Inside a plywood cage, a floor and an upright end wall meet at a right angle, and this part ties them together. Eight are needed a year.

Datum: the line where the floor's top meets the wall's inner face, at mid-width.
- Floor: M3 screws from below, 10 mm from the wall, at ±30 mm along the line.
- Wall: M3 screws from outside, 10 mm above the floor, at ±20 mm.
- All four screws reach 3.2 mm past the plywood.
- The bearing in the wall lifts it with up to 175 N.
- Room: 18 mm along the floor, where 12 mm washers begin; 25 mm up the wall, where a bearing flange begins; 80 mm in width.
- The cage has no side walls and no lid, so its inside can be reached from the sides.

The 3.2 mm of screw past the plywood is too short for a bracket and a lock nut, which alone is about 4 mm high, so the part itself must hold the threads. Stock aluminium angle of 16 x 16 x 3 mm does that: a 3 mm wall gives M3 six turns, and the screws reach just through it. The 16 mm legs stay 2 mm clear of the washers on the floor and 9 mm below the bearing flange.

A length of 72 mm covers the holes at ±30 mm with 6 mm beyond each, inside the 80 mm width.

The lift acts at the wall and is held 10 mm away by the floor screws. That bends the foot with 175 N x 10 mm = 1.75 N m. On 72 x 3 mm this is 16 MPa, far below the yield of 6063-T6.

It needs only sawing, then drilling and tapping in a jig, which keeps the eight alike.

The model, in OpenSCAD:

```openscad
// Cage angle.

$fn = 96;

angle = 16;
angle_t = 3;
angle_l = 72;
angle_hole = 10;
angle_wall_y = 20;
angle_base_y = 30;
hole_d = 3;
eps = 0.01;

// Angle along Y, its heel on that axis, its foot along +X and its leg along +Z.
module angle_stock(foot, leg, wall, length) {
    rotate([90, 0, 0])
        linear_extrude(length, center = true)
            polygon([[0, 0], [foot, 0], [foot, wall], [wall, wall], [wall, leg], [0, leg]]);
}

module cage_angle() {
    difference() {
        angle_stock(angle, angle, angle_t, angle_l);

        for (y = [angle_base_y, -angle_base_y])
            translate([angle_hole, y, -eps])
                cylinder(d = hole_d, h = angle_t + 2 * eps);

        for (y = [angle_wall_y, -angle_wall_y])
            translate([-eps, y, angle_hole])
                rotate([0, 90, 0])
                    cylinder(d = hole_d, h = angle_t + 2 * eps);
    }
}

cage_angle();
```
